We need the plate that carries the electrical data of a 400 kVA substation, one per station and 300 a year. It hangs outdoors on the left end of the transformer tank, about 1 m above the ground, where the public can reach it.

A steel bracket holds it 15 mm off the tank wall. The bracket's flat face is 152 mm wide and 105 mm high. It has four M4 threads, at 67 mm to either side of its middle and 45.5 mm above and below. The plate lies on that face and carries nothing but its own weight.

Expect driving rain, sun and −30 to +40 °C. The plate has to stay readable for as long as the station stands.

Weather and time decide this part, since it bears no load. A painted steel plate would rust from its first scratch, so I cut it from stainless 304 and passivate it. It needs no coating that could peel away with the data.

- **148 × 105 mm.** It fills the bracket's height and stays 2 mm inside the flat at each side, clear of the bends.
- **1 mm thick.** The bracket backs the whole plate, so it needs no stiffness of its own. It weighs 14.8 × 10.5 × 0.1 × 7.9 = 123 g.
- **Four 4.5 mm holes.** They give the M4 screws 0.25 mm of play all round. They sit 7 mm from the edges, which leaves the middle free for the data.
- **Corners of 4 mm radius.** The plate hangs within reach of passers-by, and a square corner in thin sheet cuts.

The outline and all the holes come from one laser cut, with no bend.

A blank plate would last as long as the station and tell nobody anything, and printed data would fade in the sun. So the data are etched 0.2 mm deep into the front. The capitals and figures are 5.6 mm high, and the smallest letter, the z of Hz, is 3.2 mm. They give 400 kVA and 50 Hz, then 10000 V and 23 A for the HV side with its taps from 9500 to 10500 V, and 400 V and 577 A for the LV side. The etching comes before the passivating, and leaves 0.8 mm of steel behind the letters.

The model has the data that all stations share, and leaves the lower half free. There each plate also gets its serial number, and the connection symbol and impedance from its transformer's test, etched in the same bath as the rest.

The model, in FreeCAD:

```python
"""Rating plate."""

import FreeCAD as App
import Part
from FreeCAD import Vector

UP = Vector(0, 0, 1)
SIDES = (-1, 1)

CLEAR = {4: 4.5, 5: 5.5, 6: 6.6, 8: 9, 10: 11, 12: 13.5, 20: 21}
RATING_W = 148
RATING_H = 105
RATING_T = 1
RATING_SCREWS = [(i * (RATING_W / 2 - 7), k * (RATING_H / 2 - 7)) for i in SIDES for k in SIDES]

# Etched data, as read: left end and foot of the first line
DATA = ["400 kVA 50 Hz", "HV 10000 V 23 A", "TAPS 9500-10500 V", "LV 400 V 577 A"]
DATA_AT = (-55, 30)
LINE_PITCH = 10
LETTER_PITCH = 4.2
LETTER_GRID = 1.2
LETTER_W = 0.8  # of a stroke
LETTER_DEPTH = 0.2
LETTERS = {  # strokes through the points of a grid, 2 wide and 4 high
    " ": [], "-": ["02 22"],
    "0": ["00 20 24 04 00"], "1": ["04 14 10", "00 20"], "2": ["04 24 22 02 00 20"], "3": ["04 24 20 00", "02 22"],
    "4": ["04 02 22", "24 20"], "5": ["24 04 02 22 20 00"], "7": ["04 24 20"], "9": ["00 20 24 04 02 22"],
    "A": ["00 04 24 20", "02 22"], "H": ["00 04", "20 24", "02 22"], "L": ["04 00 20"], "P": ["00 04 24 22 02"],
    "S": ["24 04 02 22 20 00"], "T": ["04 24", "10 14"], "V": ["04 10 24"], "k": ["00 04", "02 12 23", "12 20"], "z": ["02 22 00 20"],
}

plate = Part.makeBox(RATING_W, RATING_H, RATING_T, Vector(-RATING_W / 2, -RATING_H / 2, 0))
corners = [e for e in plate.Edges if abs(e.tangentAt(e.FirstParameter).z) > 0.99]
plate = plate.makeFillet(4, corners)

holes = [Part.makeCylinder(CLEAR[4] / 2, RATING_T, Vector(*at, 0), UP) for at in RATING_SCREWS]

letters = []
for n, line in enumerate(DATA):
    for k, letter in enumerate(line):
        left, foot = DATA_AT[0] + k * LETTER_PITCH, DATA_AT[1] - n * LINE_PITCH
        for path in LETTERS[letter]:
            # turned round, because -y points up on the tank
            points = [Vector(-left - int(u) * LETTER_GRID, -foot - int(v) * LETTER_GRID, RATING_T - LETTER_DEPTH) for u, v in path.split()]
            for a, b in zip(points, points[1:]):
                along = (b - a).normalize() * (LETTER_W / 2)
                across = UP.cross(along)
                stroke = [a - along - across, b + along - across, b + along + across, a - along + across]
                letters.append(Part.Face(Part.makePolygon([*stroke, stroke[0]])).extrude(UP))

result = plate.cut(holes + letters)
Part.show(result)
```
